A motor shaft may sit 0.1 mm off the centre of the cam it drives. This floating piece passes the torque between hub and cam and takes up that offset, at up to 5,500 rpm.

With z = 0 on the cam's front face, the cam has a 6 mm slot, 2 deep, straight across its 36 boss. The hub's flange, also 36 across, has its face at z = 2.1 and a 6 mm slot, 3 deep, at right angles to the cam's. The hub's 25 shank passes through the middle.

Torque is 1.24 N m rated and 5.3 at peak. Play over both slots together must stay below 0.25 degrees. The parts run in grease; we build 3,000 a year.

Two pairs of lugs at right angles let the piece slide one way in the cam and the other way in the hub. It is parted as a ring from tempered 42CrMo4 tube, and the lugs are milled on each face.

The ring is 36 across and 2 thick, which leaves 0.1 to the hub's flange. Its 25.6 bore floats 0.3 each way round the shank, three times the offset.

The lugs are 5.97 wide. Over both slots the play is 2 × 0.03 / 18 rad, about 0.19 degrees. They are 1.8 high and stay 0.2 off the cam slot's floor.

At 5.3 N m each lug carries 5,300 / (2 × 15.4) ≈ 172 N, or about 24 MPa on its flank. A 0.3 chamfer leads the lugs into their slots.

The part in build123d (millimetres):

```python
"""Oldham slider. Its back face is z = 0: the lugs below run in the cam, those above in the hub."""

from build123d import *

HUB_D = 25
FLOAT_BORE = HUB_D + 0.6  # cam and slider float 0.3 each way on the hub
OLDHAM_D, SLIDER_T = 36, 2
LUG_W = 5.97
LUG_H = 1.8
LUG_LEAD = 0.3

with BuildPart() as slider:
    with BuildSketch(Plane.XY.offset(-LUG_H)):
        Circle(OLDHAM_D / 2)
        Circle(FLOAT_BORE / 2, mode=Mode.SUBTRACT)
    extrude(amount=SLIDER_T + 2 * LUG_H)
    for z, way, angle in ((0, -1, 0), (SLIDER_T, 1, 90)):
        with BuildSketch(Plane.XY.offset(z)):
            Circle(OLDHAM_D)
            Rectangle(3 * OLDHAM_D, LUG_W, rotation=angle, mode=Mode.SUBTRACT)
        extrude(amount=way * LUG_H, mode=Mode.SUBTRACT)
    levels = slider.edges().filter_by(GeomType.LINE).group_by(Axis.Z)
    chamfer(levels[0] + levels[-1], LUG_LEAD)

result = slider.part
```
